Four openings in the printed palm of a robot hand let a driver reach the screws inside. Each needs a lid.

- The recess has round ends and is 19 x 11 mm. A ledge 1.3 mm wide runs round its foot, leaving a way of 16.4 x 8.4 mm.
- One recess lies on the middle of each of the palm's four arms. Its axis starts 48.5 mm from the palm's axis and 20.5 mm from the robot's flange, and runs inward and away from the flange, at 38° to the palm's axis. The ledge lies 3.4 mm along it from that point.
- In the middle 7 mm of both long sides, 8.1 mm below the ledge, the wall ends in an edge that can be hooked behind.
- The outside must lie flush with the palm's curved skin, whose surface is supplied, and match its look.
- It comes off for every finger change, with a small flat blade and no other tool, and must go back on by hand.
- It carries nothing but must not drop out when the arm moves.
- 800 a year.

A lid that is opened at each finger change should have no loose screw, so it snaps in. I print it in PA12 and polish it like the palm, whose surface also trims its top; every lid then lies flush on a double curve.

The plate leaves 0.3 mm all round. Two legs, 5 mm wide and 1.2 mm thick, reach down to the catches. Their barbs bite 0.5 mm behind the edge. Over a free length of 8.3 mm, that bends a leg to a strain of 1.5 × 1.2 × 0.5 / 8.3² = 1.3%, which PA12 takes again and again.

The barbs' backs slope by 24° instead of lying square, so that the legs let go when the lid is lifted; their long front slopes lead them in. At one end is a notch 3.5 mm wide, undercut at its foot, which gives the blade something to lift.

The model, in CadQuery:

```python
"""Shoulder cover. Closes the driver's way in; two legs snap behind the catches, and their sloped backs let go when a blade lifts it"""

import math
import cadquery as cq

ARMS = (0, 90, 180, 270)
COLLAR_R = 36
PALM_HOOPS = [
    (COLLAR_R, -7), (COLLAR_R, -2), (COLLAR_R, 3), (COLLAR_R, 8),
    [(37.5, 2.5, 13), (36, 7.5, 14.5), (34, 12.5, 15.5), (31.5, 18.5, 15), (27.5, 23.5, 14)],
    [(47, 2.5, 18), (42.5, 7, 20.5), (36, 11.5, 22), (32, 17.5, 21.5), (27.5, 23, 20.5)],
    [(57.5, 4, 25.5), (50, 8.5, 27.5), (40, 10, 29), (33.5, 15, 28.5), (28, 22, 27)],
    [(60, 4.5, 38.5), (54, 10.5, 39), (44, 10, 38), (34, 13.5, 35.5), (28, 21, 33)],
    [(62, 4, 56), (55.5, 11, 54), (46, 10.5, 49), (34.5, 12, 42), (28, 20, 38)],
    [(64.5, 4.5, 72.5), (57, 11, 68), (48, 10, 59.5), (34, 11.5, 48.5), (27, 19, 42.5)],
    [(64.5, 6.5, 83.5), (55.5, 12.5, 78), (47, 9, 67.5), (33.5, 11, 54), (27, 18, 46.5)],
    [(47.5, 5.5, 86.5), (47, 9, 80.5), (42.5, 7, 70.5), (31.5, 10, 57.5), (25.5, 17.5, 50)],
    [(34.5, 3.5, 79.5), (37, 5, 75.5), (35.5, 6, 68.5), (28.5, 10.5, 59), (24, 17, 53)],
    [(31, 2, 68), (31, 4.5, 66.5), (29.5, 7.5, 63), (26, 11, 58.5), (21.5, 16.5, 56.5)],
    [(23.5, 1.5, 62), (23.5, 5, 61.5), (23, 8, 60.5), (21.5, 11.5, 60), (18.5, 15, 60)],
    (19, 63.5), (11, 65.5), (4, 66), (1, 66), (0.5, 66),
]
HATCH_R, HATCH_Z, HATCH_LEAN = 48.5, 20.5, 38
HATCH_L, HATCH_W, HATCH_DEEP, HATCH_LEDGE, HATCH_PLAY = 19, 11, 3.4, 1.3, 0.3
LEG_T, LEG_W, LEG_BARB, LEG_SLOPE, CATCH_DEEP = 1.2, 5, 0.8, 0.35, 11.5
PRY_W = 3.5
PRY_IN = 0.8
HATCH = cq.Location((HATCH_R, 0, HATCH_Z), (0, 1, 0), -HATCH_LEAN)  # its z points into the shell


def polar(r, angle):
    return r * math.cos(math.radians(angle)), r * math.sin(math.radians(angle))


def eased(corners):
    """Points on the cubic B-spline that these corners control, two a span."""
    spans = zip(corners, corners[1:], corners[2:], corners[3:])
    return [p for a, b, c, d in spans for p in ((a + b * 4 + c) * (1 / 6), (a + b * 23 + c * 23 + d) * (1 / 48))]


def hoop(row):
    """One row, mirrored about its arm and repeated round the four arms."""
    if isinstance(row, tuple):
        row = [(*polar(row[0], 4.5 + 9 * k), row[1]) for k in range(5)]
    arm = [(x, -y, z) for x, y, z in reversed(row)] + list(row)
    corners = []
    for angle in ARMS:
        c, s = polar(1, angle - 90)
        corners += [cq.Vector(c * x - s * y, s * x + c * y, z) for x, y, z in arm]
    return eased(corners + corners[:3])


def palm_body():
    """The palm as one smooth loft."""
    grid = zip(*(eased(line) for line in zip(*map(hoop, PALM_HOOPS))))
    sections = []
    for ring in grid:
        edge = cq.Edge.makeSpline(list(ring), periodic=True, parameters=list(range(len(ring) + 1)))
        sections.append(cq.Wire.assembleEdges([edge]))
    return cq.Solid.makeLoft(sections)


face = HATCH_W / 2 - HATCH_LEDGE - HATCH_PLAY
hook = CATCH_DEEP + HATCH_PLAY - 0.1
crest = hook + LEG_SLOPE

plate = (
    cq.Workplane("XY", origin=(0, 0, HATCH_DEEP))
    .slot2D(HATCH_L - 2 * HATCH_PLAY, HATCH_W - 2 * HATCH_PLAY)
    .extrude(-8)
    .intersect(cq.Workplane(obj=palm_body().moved(HATCH.inverse)))
)
leg = (
    cq.Workplane("YZ")
    .polyline([
        (face - LEG_T, HATCH_DEEP), (face, HATCH_DEEP), (face, hook),
        (face + LEG_BARB, crest), (face + LEG_BARB, crest + 0.3),
        (face - 0.2, crest + 2.2), (face - LEG_T, crest + 2.2),
    ])
    .close()
    .extrude(LEG_W / 2, both=True)
)

# notch for the blade, undercut at its foot
pry = cq.Workplane("XY", origin=(HATCH_PLAY - HATCH_L / 2, 0, HATCH_DEEP))
notch = pry.rect(2 * PRY_IN, PRY_W).extrude(-8)
undercut = pry.rect(4 * PRY_IN, PRY_W).extrude(-1)

result = plate.union(leg).union(leg.mirror("XZ")).cut(notch).cut(undercut)
```
